The speed sensor in a servo motor is a small three-phase generator, and this sheet is one layer of its 10 mm thick stationary core. About the motor's axis, a six-pole magnet ring of 40 mm diameter turns inside the core at up to 3,000 rpm, and the core sits in a carrier of 68 mm bore, from whose wall a 3 mm pin reaches in to radius 32.8 mm. The middle of one phase's coil must lie on the pin's radius, because the pin sets the coils' angle to the rotor-position sensors, whose board is screwed to the carrier. The coils are wound on insulators that straddle the iron, and 60,000 of these sheets are needed a year.

Six poles and three phases suit nine teeth: their 40° pitch is 120 electrical degrees, so each phase gets three coils that add up.

At 3,000 rpm the flux alternates at 150 Hz. Sheets of M400-50A, 0.5 mm thick with an insulating coat, keep eddy currents small. At 60,000 a year a progressive die pays, and it places slots, bore and notch in one strip.

- **Bore:** 41.2 mm, which leaves 0.6 mm of air round the magnet ring.
- **Teeth:** 5 mm wide with parallel sides, so straight-sided insulators fit. Their shoes leave 2.5 mm slot mouths for the winding wire.
- **Outside:** 67.92 mm, a sliding fit in the carrier.
- **Notch:** 3.1 mm wide and 1.46 mm deep for the pin, which clears its floor by 0.3 mm. It lies behind the middle of a tooth. There the tooth's root backs it, whereas over a slot it would cut into a yoke only about 3 mm wide.

CAD program (build123d, mm):

```python
"""Tacho lamination."""

from math import cos, hypot, radians, sin
from build123d import *

PLAY = 0.04  # taken off the sheet's radius
DOWEL_D = 3  # ISO 2338
TACHO_SHEET = 0.5
TACHO_D = 68
TACHO_BORE = 41.2
TACHO_TEETH, TACHO_TOOTH_W, TACHO_YOKE_R, TACHO_SHOE_R, TACHO_MOUTH = 9, 5, 30.5, 22.5, 2.5
TACHO_KEY_TURN = 80
TACHO_KEY_H = 1.2


def polar(radius, angle):
    return radius * cos(radians(angle)), radius * sin(radians(angle))


def turned(points, angle):
    c, s = polar(1, angle)
    return [(p[0] * c - p[1] * s, p[0] * s + p[1] * c, *p[2:]) for p in points]


def mirrored(half):
    """A whole outline from its half above the x axis."""
    return [(p[0], -p[1], *p[2:]) for p in half] + half[::-1]


def outline(points, plane=Plane.XZ):
    """A sketch through the points; a third number rounds that corner."""
    area = sum(a[0] * b[1] - b[0] * a[1] for a, b in zip(points, points[1:] + points[:1]))
    with BuildSketch(plane) as sketch:
        Polygon(*[p[:2] for p in (points if area > 0 else points[::-1])], align=None)
        for radius in sorted({p[2] for p in points if len(p) > 2}):
            corners = [p for p in points if p[2:] == (radius,)]
            fillet([v for v in sketch.vertices() if any(hypot(v.X - p[0], v.Y - p[1]) < 1e-4 for p in corners)], radius)
    return sketch.sketch


def tacho_slot():
    """The slot on the x axis, between two parallel-sided teeth."""
    flank = turned([(TACHO_SHOE_R, -TACHO_TOOTH_W / 2, 0.5), (TACHO_YOKE_R - 0.3, -TACHO_TOOTH_W / 2, 0.5), (TACHO_YOKE_R - 0.3, -7)], 180 / TACHO_TEETH)
    return mirrored([(TACHO_BORE / 2 - 1, TACHO_MOUTH / 2), (TACHO_SHOE_R - 0.5, TACHO_MOUTH / 2)] + flank)


TACHO_NOTCH = turned(mirrored([(TACHO_D / 2 - TACHO_KEY_H - 0.3, DOWEL_D / 2 + 0.05, 0.3), (TACHO_D / 2 + 0.5, DOWEL_D / 2 + 0.05)]), TACHO_KEY_TURN)

with BuildPart() as part:
    with BuildSketch():
        Circle((TACHO_D - 2 * PLAY) / 2)
        Circle(TACHO_BORE / 2, mode=Mode.SUBTRACT)
        with PolarLocations(0, TACHO_TEETH, 180 / TACHO_TEETH):
            add(outline(tacho_slot(), Plane.XY), mode=Mode.SUBTRACT)
        add(outline(TACHO_NOTCH, Plane.XY), mode=Mode.SUBTRACT)
    extrude(amount=TACHO_SHEET)

result = part.part
```
